Design the lower half of a hinged clamp that carries a 76 mm camera tube, lined with 1.5 mm rubber, on two legs. All sizes count from the tube's axis and the clamp's rear end. The upper half turns on an 8 mm pin 51 mm to the left, with a knuckle 44.6 mm long in the middle of the 85 mm length; two M6 bolts close it 57 mm to the right, at 12 and 73 mm, and must slip out sideways. Each leg's upper face lies in a radial plane 38° below level. The leg starts at 48 mm and is held by M6 screws at 60 mm, 10 and 46 mm from the rear. Each runner, 177 mm below the axis, is pressed inward with 310 N. It works under sewage, and 20 are needed yearly.

The bore, the two sloping seats and the hinge must agree with each other, so I mill the cradle from one block of 6061-T6 and anodise it. The bore is 78.6 mm, which pinches the lined tube slightly.

The legs try to fold together. At the bottom that gives 310 N × 132 mm = 41 N m. The wall is 10.7 mm there, against 7.7 mm elsewhere, so the stress is about 25 MPa. It is highest at the legs' ends, where the seats leave 8.7 mm between the bore and the wall at 48 mm: 310 N × 150 mm = 47 N m, or about 43 MPa. 6061-T6 yields at 240 MPa or more, so both places hold.

Each leg also pries on its screws. With 12 mm from the leg's end to the screws, each screw pulls with about 1.9 kN. The lugs are therefore 13 mm thick and threaded right through. A wall at 48 mm locates the leg's end.

Two 20 mm end knuckles hold the pin in a 7.98 mm press bore and leave the middle free. On the right, open 6.6 mm slots let the bolts slide out once slackened. Inside corners are rounded to 5.5 mm for the cutter.

The part in build123d (millimetres):

```python
"""Cradle. The clamp's lower half, about z, with y up; z = 0 is its front end, and the rear end is z = 85."""

import math
from build123d import *

CLEAR = {1.6: 1.8, 3: 3.4, 5: 5.5, 6: 6.6, 8: 9, 12: 13}  # clearance holes
LEG_DROP = 38  # degrees below level
LEG_FROM = 48
LEG_Y = 28  # middle of the legs
LEG_SCREW_AT = 60
LEG_SLOTS = (-18, 18)
CLAMP_L, CLAMP_R, CLAMP_BORE, CLAMP_GAP = 85, 47, 39.3, 1.5
KEEL_R = 50  # the cradle is thicker between the legs, where the inward push on the runners bends it
CLAMP_BLEND = 5.5  # inside corners
HINGE_X = -51
KNUCKLE_R = 9.5
KNUCKLE_L = 20
KNUCKLE_RELIEF = 11
HINGE_SEAT = 7.98
EAR_X = 64
CRADLE_EAR = 10
CLAMP_BOLT_X, CLAMP_BOLTS = 57, (12, 73)
LEG_LUG, LEG_LUG_T = 66, 13


def polar(r, degrees):
    return r * math.cos(math.radians(degrees)), r * math.sin(math.radians(degrees))


LOW, HIGH = (Align.CENTER, Align.CENTER, Align.MIN), (Align.CENTER, Align.CENTER, Align.MAX)


def clamp_outline(side, ear, lugs):
    """Half a clamp above (1) or below (-1) the split: ring, knuckle, ear and lugs of (angle, side, reach, thickness)."""
    with BuildSketch() as outline:
        Circle(CLAMP_R)
        if side < 0:
            with BuildLine():
                keel = CenterArc((0, 0), KEEL_R, 180 + LEG_DROP, 180 - 2 * LEG_DROP)
                Polyline(keel @ 1, (0, 0), keel @ 0)
            make_face()
        with Locations((HINGE_X, 0)):
            Circle(KNUCKLE_R)
        with Locations((EAR_X / 2, 0)):
            Rectangle(EAR_X, 2 * ear)
        for angle, way, reach, thickness in lugs:
            with Locations(Rot(0, 0, angle) * Pos(reach / 2, way * thickness / 2)):
                Rectangle(reach, thickness)
        offset(amount=CLAMP_BLEND)
        offset(amount=-CLAMP_BLEND)
        touch = -side * math.degrees(math.acos(KNUCKLE_R / (-HINGE_X - CLAMP_BORE)))
        heel = Vector(HINGE_X, 0) + Vector(*polar(KNUCKLE_R, touch))
        with BuildLine():  # the split, which runs round the knuckle
            Polyline(heel, (-CLAMP_BORE + 0.5, side * CLAMP_GAP / 2), (2 * EAR_X, side * CLAMP_GAP / 2), (2 * EAR_X, -side * 2 * EAR_X),
                     (-2 * EAR_X, -side * 2 * EAR_X), (-2 * EAR_X, 0), (HINGE_X - KNUCKLE_R, 0))
            ThreePointArc((HINGE_X - KNUCKLE_R, 0), (HINGE_X, -side * KNUCKLE_R), heel)
        make_face(mode=Mode.SUBTRACT)
        Circle(CLAMP_BORE, mode=Mode.SUBTRACT)
    return outline.sketch


def bolt_slots(z0):
    """Open slots, into which the clamp's bolts slide from the side."""
    with BuildSketch(Plane.XZ.offset(-z0)) as slots:
        with Locations([(EAR_X, z) for z in CLAMP_BOLTS]):
            SlotCenterToCenter(2 * (EAR_X - CLAMP_BOLT_X), CLEAR[6])
    return slots.sketch


LEG_LUGS = ((-LEG_DROP, 1, LEG_LUG, LEG_LUG_T), (180 + LEG_DROP, -1, LEG_LUG, LEG_LUG_T))
LEG_SCREW_Z = [CLAMP_L - LEG_Y - y for y in LEG_SLOTS]
KNUCKLE_CUT = -30  # the reliefs beside the knuckles run from here outward


def lug_face(angle, way):
    """The radial face of a lug: x outward, z out of the metal."""
    return Location(Plane((0, 0, 0), x_dir=(*polar(1, angle), 0), z_dir=(*polar(1, angle - 90 * way), 0)))


with BuildPart() as cradle:
    extrude(clamp_outline(-1, CRADLE_EAR, LEG_LUGS), amount=CLAMP_L, dir=(0, 0, 1))
    with Locations((KNUCKLE_CUT, -KNUCKLE_RELIEF, CLAMP_L / 2)):
        Box(EAR_X, EAR_X, CLAMP_L - 2 * KNUCKLE_L, align=(Align.MAX, Align.MIN, Align.CENTER), mode=Mode.SUBTRACT)
    extrude(bolt_slots(0), amount=CRADLE_EAR + 0.5, dir=(0, -1, 0), mode=Mode.SUBTRACT)
    for angle, way, *_ in LEG_LUGS:
        with Locations(lug_face(angle, way) * Pos(LEG_FROM, 0, 0)):  # the leg butts on the wall of its seat
            Box(EAR_X, 3 * CLAMP_L, CLAMP_R, align=(Align.MIN, Align.CENTER, Align.MIN), mode=Mode.SUBTRACT)
        with Locations([Pos(0, 0, z) * lug_face(angle, way) * Pos(LEG_SCREW_AT, 0, 0) for z in LEG_SCREW_Z]):
            Cylinder(3, LEG_LUG_T + 1, align=HIGH, mode=Mode.SUBTRACT)
    with Locations((HINGE_X, 0)):
        Cylinder(HINGE_SEAT / 2, CLAMP_L, align=LOW, mode=Mode.SUBTRACT)

result = cradle.part
```
